Hoses reach a sliding fixture through a small energy chain that rolls beside it. This part carries the chain's moving end.

From the middle of the part's foot on the fixture, outward and up:

- Fixture plate: 15 mm thick, reachable from below. Its edge is 22 mm outward.
- The chain's end link lies flat on the part, 118 mm above the plate. Its two screw holes, 6.6 mm, are 50 and 74 mm outward.
- Between the plate's edge and the link, the space below must stay open for the chain's lower run.
- Load: 50 N at the link, in any direction.
- Indoors, with two needed a year.

The link hangs beyond the plate's edge, so the part becomes an upright with an arm. Cut as one profile from 15 mm S235, it needs no weld and no fold, and is thick enough to tap through its edges.

The upright is 40 mm wide at its foot and ends 2 mm inside the plate's edge. The arm runs 86 mm outward and is 15 mm deep, which leaves 103 mm free below it. With 50 N at 62 mm, the lever to the upright is 42 mm: 2.1 Nm on 560 mm³, under 4 MPa. An 8 mm radius eases the corner under the arm, and the upright's back slopes in toward the top.

Two M6 threads in the arm, 24 mm apart, hold the link. Two more in the foot take screws from under the plate. The part is laser-cut, drilled, tapped and painted.

The model, in FreeCAD:

```python
"""Loop bracket."""

import FreeCAD as App
import Part
from FreeCAD import Vector
from math import cos, radians, sin

UP = Vector(0, 0, 1)
DOWN = Vector(0, 0, -1)
SHELF_Z = 770
TOOL_T = 25
LOWER_Z = SHELF_Z + TOOL_T
HANGER_SCREW = 10
SHUTTLE_BLOCK = (32, 59, 12)
SHUTTLE_BLOCK_GAP = 4
FIXTURE_T = 15
SHUTTLE_Z = LOWER_Z + SHUTTLE_BLOCK_GAP + SHUTTLE_BLOCK[2]
FIXTURE_Z = SHUTTLE_Z + FIXTURE_T
UPRIGHT_T = 15


class Chain:
    """An energy chain: its links' sizes and its end links' screws."""

    def __init__(self, pitch, height, bar, screw):
        self.pitch = pitch
        self.height = height
        self.bar = bar
        self.screw = screw


LOOP_CHAIN, LOOP_CHAIN_AT, LOOP_CHAIN_RUN = Chain(40, 26, (14, 3), 12), (724, -155), (10, 3, 6)
LOOP_BRACKET = (40, 86)
LOOP_BRACKET_X = 662


def both(size):
    """The size to either side of the middle."""
    return (-size, size)


def end_seat_z(chain, start, headings):
    """The height of the face that the last link is screwed to."""
    pin = start + chain.pitch * sum(sin(radians(a)) for a in headings[:-1])
    a = radians(headings[-1])
    return round(pin + chain.pitch / 2 * sin(a) + (chain.height / 2 + chain.bar[1]) * cos(a), 3)


def rolled(count, before, round_bend):
    """Headings of a chain that is folded back on itself."""
    return [180 * min(max((k + 1 - before) / round_bend, 0), 1) for k in range(count)]


LOOP_SEAT_Z = end_seat_z(LOOP_CHAIN, LOWER_Z + LOOP_CHAIN.height / 2 + LOOP_CHAIN.bar[1], rolled(*LOOP_CHAIN_RUN))
LOOP_BRACKET_H = LOOP_SEAT_Z - FIXTURE_Z

half, reach, under = LOOP_BRACKET[0] / 2, LOOP_BRACKET[1], LOOP_BRACKET_H - UPRIGHT_T
radius = 8


def at(x, z):
    """A point of the outline, on the plate's front face."""
    return Vector(x, -UPRIGHT_T / 2, z)


# An upright plate, with the inner corner rounded
arc = Part.Arc(
    at(half, under - radius),
    at(half + radius * (1 - cos(radians(45))), under - radius * (1 - sin(radians(45)))),
    at(half + radius, under),
)
outline = Part.makePolygon([
    at(half + radius, under),
    at(reach, under),
    at(reach, LOOP_BRACKET_H),
    at(0, LOOP_BRACKET_H),
    at(-half, 2 * half),
    at(-half, 0),
    at(half, 0),
    at(half, under - radius),
])
profile = Part.Face(Part.Wire(outline.Edges + [arc.toShape()]))
plate = profile.extrude(Vector(0, UPRIGHT_T, 0))

# Two M6 in the foot, and two M6 under the chain's end link
holes = [Part.makeCylinder(6 / 2, 16, Vector(x, 0, 0), UP) for x in both(HANGER_SCREW)]
holes += [
    Part.makeCylinder(6 / 2, UPRIGHT_T, Vector(LOOP_CHAIN_AT[0] - LOOP_BRACKET_X + x, 0, LOOP_BRACKET_H), DOWN)
    for x in both(LOOP_CHAIN.screw)
]

result = plate.cut(holes)
Part.show(result)
```
